In a toy quadcopter that flies upside down, the battery must not rattle, yet a child slides it out for every charge. This part takes up the side play.

- Datum: the rear outer corner of a pocket in the bay's side wall, at the bay floor. The pocket is 8.6 mm long toward the nose and about 1.6 mm deep, measured inward to the bay wall.
- The battery's side lies 3.0 mm inward of the pocket's back. The far side of the battery rests on the opposite wall.
- The battery is 8 mm high with 1.6 mm rounded edges, in a bay 8.8 mm high. It enters from the rear and slides toward the nose.
- It is a soft foil pouch of about 10 g, which may swell and must not be scratched or dented.
- Rooms from 5 to 35 °C; 60,000 a year.

A soft pouch that varies in width and may swell wants a soft spring, so I choose foam. Self-adhesive sheet, blanked on a steel-rule die, gives the whole shape in one stroke, and the pocket holds it against the sliding battery.

The pad is 4.2 mm wide where the battery passes at 3.0 mm, so it is squeezed by 1.2 mm, or 29%. At its rear end it is only 1.6 mm wide, flush with the bay wall, so the incoming battery finds no edge to catch. From there a ramp at 30° to the direction of travel leads up to full width over 4.5 mm, followed by 3.9 mm of flat.

Its length of 8.4 mm leaves 0.2 mm in the pocket. The sheet is 6 mm thick, which stands as the pad's height and covers most of the height of the battery's flat side. The corners are rounded to 0.5 mm.

The model, in build123d:

```python
"""Battery pad."""

import math
from build123d import *

PAD_W, PAD_L, PAD_T, PAD_FOOT, PAD_RAMP, PAD_CORNER = 4.2, 8.4, 6, 1.6, 30, 0.5


def pad_outline():
    """From its rear outer corner. The cell comes from +y and meets the ramp."""
    return [(0, 0), (-PAD_FOOT, 0), (-PAD_W, (PAD_FOOT - PAD_W) / math.tan(math.radians(PAD_RAMP))), (-PAD_W, -PAD_L), (0, -PAD_L)]


with BuildPart() as pad:
    with BuildSketch() as plan:
        Polygon(*pad_outline(), align=None)
        fillet(plan.vertices(), PAD_CORNER)
    extrude(amount=PAD_T)

result = pad.part
```
